Give the tail of a 2.0 kg drone its fin, 1,500 a year, to carry a rudder and to cover the end of the boom. Positions are y aft from the nose and z up from the ground. The boom is 16 mm thick with its axis at z 208; from y 524 to 562 it carries a sleeve of 19.2 mm. Behind y 579 the fin stands on the tailplane's flat saddle at z 214. It is glued there, and ahead of that, at z 208, to the fairing that closes the boom's cover from below. Two screwed tabs also hold it from the sides at y 549, z 220.5. The rudder's hinge line passes through y 641, z 221 and leans aft 10°; the rudder takes 106 mm of it, from 5 mm below that point. Its servo is 11 mm thick, with its axis 48 mm ahead of the hinge. A side gust at 17 m/s pushes with about 3.5 N, and the van's shelf leaves 450 mm of height.

Steam-moulded bead foam makes fin and boom cover in one piece: the foot widens into the upper half of a tail cone, with a half-round bed for the boom and its sleeve. Behind, it is cut flat at z 214 to stand on the saddle.

The fin ends at z 376, well under the shelf. It is 18 mm thick at the foot and thins to 4.4 mm at the top. At the rear edge of the 11 mm servo it still has about 14 mm, but the servo sits 2.4 mm right of the middle, so that edge stands up to 1 mm out of the right side. It touches nothing there.

The mould opens sideways, with a slide drawn down out of the boom's bed. Servo, lead and a 2 mm carbon rod therefore go into pockets in the right side, and only the servo's arm comes out on the left. The rod runs from z 228 to 360, about 20 mm ahead of the hinge, where the rudder's notch leaves the foam without support behind.

A shallow flat along the hinge takes the tape. Recesses on both sides of the foot hold the tabs, so the screws pull on glued plastic and not on bare foam.

CAD program (CadQuery, mm):

```python
"""Fin."""

import math
import cadquery as cq

DRAFT = 1
FOAM_DRAFT = 2
EDGE = 3.1  # land at the trailing edges, as thin as beads fill
ROD_L = 48
SERVO_T, SERVO_Y, SERVO_X, SERVO_LUG = 11, (-17, 6), (6, 25), 4.5
HINGE_GAP = 1.2
TAPE_W = 14
BOOM_Z = 208
BOOM_D = 16
SADDLE_Y = (579, 660)
SADDLE_Z = 214
FIN = [(205, 490, 657, 18), (217, 497, 660, 18), (240, 513, 665, 17), (265, 533, 670, 15.5), (300, 564, 677, 13), (323, 585, 682, 11.5),
       (352, 610, 687, 9), (366, 627, 689, 7), (373, 647, 690, 5.6), (376, 672, 690, 4.4)]  # z, leading and trailing edge, thickness
TAIL_CONE = [(494, 11.5, 196.5, 219.5, 2), (512, 12.2, 191, 220.5, 2), (537, 13.5, 179, 222, 2.2), (564, 14.7, 168, 223, 2.4),
             (600, 15.3, 165, 223, 2.5), (632, 14.5, 163, 220, 2.5), (648, 11, 165, 215, 2.4), (656, 5, 178, 211, 2.2)]
RUDDER_AT, RUDDER_RAKE, RUDDER_SPAN = (-2.4, 641, 221), 10, (-5, 101)
FIN_STIFFENER = [(622, 228), (648, 360)]
FIN_TAB_Y, FIN_TAB_Z, FIN_TAB_W, FIN_TAB_X = 549, 220.5, 10, 9.5
MOUNT_D = 19.2
MOUNT_Y = (524, 562)


def across(x):
    """Workplane of y and z, facing +x."""
    return cq.Workplane("YZ", origin=(x, 0, 0))


def station(y):
    """Workplane of x and z, facing -y."""
    return cq.Workplane("XZ", origin=(0, y, 0))


def panel(u0, u1, v0, v1, r=0):
    """A rectangle with corners rounded to r."""
    sketch = cq.Sketch().push([((u0 + u1) / 2, (v0 + v1) / 2)]).rect(u1 - u0, v1 - v0).reset()
    return sketch.vertices().fillet(r).reset() if r else sketch


def pocket(plane, u0, u1, v0, v1, depth, r=0, draft=FOAM_DRAFT):
    """A panel that widens by the draft over its depth."""
    grow = abs(depth) * math.tan(math.radians(draft))
    near = panel(u0, u1, v0, v1, r)
    far = panel(u0 - grow, u1 + grow, v0 - grow, v1 + grow, r + grow if r else 0)
    return plane.placeSketch(near, far.moved(cq.Location(cq.Vector(0, 0, depth)))).loft()


def polar(radius, angle):
    return radius * math.cos(math.radians(angle)), radius * math.sin(math.radians(angle))


def even(rows, count):
    """Rows at even steps, on curves that pass through the given ones and never overshoot them."""
    steps = [math.hypot(b[0] - a[0], max(abs(v - u) for u, v in zip(a[1:], b[1:]))) for a, b in zip(rows, rows[1:])]
    rates = [[(v - u) / h for u, v in zip(a, b)] for a, b, h in zip(rows, rows[1:], steps)]
    slopes = [rates[0], *([2 * p * q / (p + q) if p * q > 0 else 0 for p, q in zip(a, b)] for a, b in zip(rates, rates[1:])), rates[-1]]
    out = []
    for i in range(count):
        s, k = i * sum(steps) / (count - 1), 0
        while k < len(steps) - 1 and s > steps[k]:
            s, k = s - steps[k], k + 1
        t, h = s / steps[k], steps[k]
        out.append([(1 + 2 * t) * (1 - t) ** 2 * a + t * (1 - t) ** 2 * h * p + t * t * (3 - 2 * t) * b + t * t * (t - 1) * h * q
                    for a, b, p, q in zip(rows[k], rows[k + 1], slopes[k], slopes[k + 1])])
    return out


def oval(y, half, low, high, n, mid):
    """A section that is widest at mid; n is 2 for an ellipse, and more for a fuller shape."""
    points = []
    for k in range(24):
        c, s = polar(1, 270 + 15 * k + 7.5)
        r = (abs(c) ** n + abs(s) ** n) ** (-1 / n)
        points.append(cq.Vector(-half * r * c, y, mid + (high - mid if s > 0 else mid - low) * r * s))
    return cq.Wire.assembleEdges([cq.Edge.makeSpline(points, periodic=True, parameters=list(range(25)))])


def hull(rows, mid, count):
    """A smooth body through rows of place, half width, low, high and fullness."""
    return cq.Workplane(obj=cq.Solid.makeLoft([oval(*row, mid) for row in even(rows, count)]))


def teardrop(z, front, back, thickness, edge):
    """A symmetric four-digit section, lying level."""
    points = []
    for k in range(-8, 9):
        c = (k / 8) ** 2
        half = 5 * (thickness - 0.3 * edge) * (0.2969 * c ** 0.5 - 0.126 * c - 0.3516 * c ** 2 + 0.2843 * c ** 3 - 0.1036 * c ** 4) + edge / 2 * c
        points.append(cq.Vector(math.copysign(half, k), front + c * (back - front), z))
    return cq.Wire.assembleEdges([cq.Edge.makeSpline(points, parameters=list(range(17))), cq.Edge.makeLine(points[-1], points[0])])


def upright(rows, count, edge=EDGE):
    return cq.Workplane(obj=cq.Solid.makeLoft([teardrop(*row, edge) for row in even(rows, count)]))


RUDDER_FRAME = cq.Plane(origin=RUDDER_AT, xDir=(0, *polar(1, 90 - RUDDER_RAKE)), normal=(-1, 0, 0))
RUDDER_LIFT = 0


def rudder_level(z):
    """Workplane at the height z in the rudder's frame."""
    return cq.Workplane(RUDDER_FRAME).workplane(offset=z)


def servo_axis(lift):
    """y and z of the servo's axis in its surface's frame."""
    return -math.sqrt(ROD_L ** 2 - lift ** 2), lift


def servo_pocket():
    """Room for the rudder's servo and its arm, open toward the right side's pockets."""
    y, z = servo_axis(RUDDER_LIFT)
    plane, depth = rudder_level(z - SERVO_T / 2), 16
    return (
        pocket(plane, SERVO_X[0] - 0.1, SERVO_X[1], y + SERVO_Y[0], y + SERVO_Y[1], depth, 0.3)
        .union(pocket(plane, SERVO_X[0] + 2.5, SERVO_X[0] + 5, y + SERVO_Y[0] - SERVO_LUG - 0.3, y + SERVO_Y[1] + SERVO_LUG + 0.3, depth, 0.3))
        .union(pocket(plane, -2.5, SERVO_X[0] + 3.5, y - 9, y + 9, depth, 1))
    )


def rudder_notch():
    """The notch for the rudder."""
    (x0, x1), high, gap = RUDDER_SPAN, -20, HINGE_GAP / 2
    return (
        pocket(rudder_level(1), x0 - 0.6, x1 + 0.6, -gap, 70, high)
        .union(pocket(rudder_level(1), x0 - 0.6, x1 + 0.6, -gap, 70, -high / 3))
    )


def tail_cone():
    return hull(TAIL_CONE, mid=BOOM_Z, count=22)


def boom_bed():
    """The room for boom and mount between fin and fairing."""
    boom = station(TAIL_CONE[0][0] - 10).center(0, BOOM_Z).circle((BOOM_D + 0.1) / 2).extrude(-45)
    mount = station(MOUNT_Y[0] - 0.5).center(0, BOOM_Z).circle((MOUNT_D + 0.1) / 2).extrude(MOUNT_Y[0] - SADDLE_Y[0] - 3)
    return boom.union(mount)


def tail_step(front, back):
    """All that lies above the boom's axis ahead of the tailplane, and behind that above a line from the height front to the height back."""
    lean = abs(front - BOOM_Z) * 0.05
    return (
        across(0)
        .polyline([(470, BOOM_Z), (SADDLE_Y[0] - 0.7 - lean, BOOM_Z), (SADDLE_Y[0] - 0.7, front), (720, back), (720, 400), (470, 400)])
        .close()
        .extrude(40, both=True)
    )


FIN_STEP = (SADDLE_Z, SADDLE_Z)


def fin_skin():
    """The fin with the rebate for the rudder's tape."""
    rebate = pocket(rudder_level(0), RUDDER_SPAN[0] - 3, RUDDER_SPAN[1] + 0.2, -TAPE_W / 2 - 0.3, 40, 8, draft=10)
    return upright(FIN, 22).cut(rebate)


def tab_section(play=0):
    """The fin tab's plate in x and z: it leans with the tail cone."""
    return [(FIN_TAB_X + 3.6, BOOM_Z + 0.2 - play), (FIN_TAB_X - 0.9, FIN_TAB_Z + 5.5 + play)]


FIN_STIFFENER_FRAME = cq.Plane(origin=(-2.5, *FIN_STIFFENER[0]), xDir=(0, *(b - a for a, b in zip(*FIN_STIFFENER))), normal=(-1, 0, 0))
FIN_STIFFENER_L = round(math.dist(*FIN_STIFFENER))


def fin_pockets():
    """In the right side: servo, its lead and the stiffener."""
    return (
        servo_pocket()
        .union(pocket(across(1), 573, 581, BOOM_Z - 1, 243, -20, 1))
        .union(pocket(cq.Workplane(FIN_STIFFENER_FRAME).workplane(offset=-1), -0.5, FIN_STIFFENER_L + 0.5, -1, 1, 8))
    )


def tab_cuts():
    """The opening between the fin's tabs, and the seats of their plates on both sides."""
    (x0, z0), (x1, z1) = tab_section(0.3)
    opening = (FIN_TAB_Y - 2.8, FIN_TAB_Y + 2.8, BOOM_Z - 5, FIN_TAB_Z + 2.8)
    seat = (
        station(FIN_TAB_Y)
        .polyline([(x0, z0), (x1, z1), (20, z1 + 0.5), (20, z0 - 1), (x0, z0 - 1)])
        .close()
        .extrude(FIN_TAB_W / 2 + 0.2, both=True)
    )
    return (
        pocket(across(0), *opening, 20, 2, DRAFT)
        .union(pocket(across(0), *opening, -20, 2, DRAFT))
        .union(seat)
        .union(seat.mirror("YZ"))
    )


def make_fin():
    y = servo_axis(RUDDER_LIFT)[0]
    return (
        fin_skin()
        .union(tail_cone())
        .intersect(tail_step(*FIN_STEP))
        .cut(boom_bed())
        .cut(rudder_notch())
        .cut(rudder_level(-20).placeSketch(panel(-20, 0, -HINGE_GAP / 2, 70)).extrude(40))
        .cut(tab_cuts())
        .cut(fin_pockets())
        .cut(pocket(rudder_level(-4), -2, 3.5, y - 11, y + 11, -16, 1))  # the servo's arm comes out on the left
    )


result = make_fin()
```
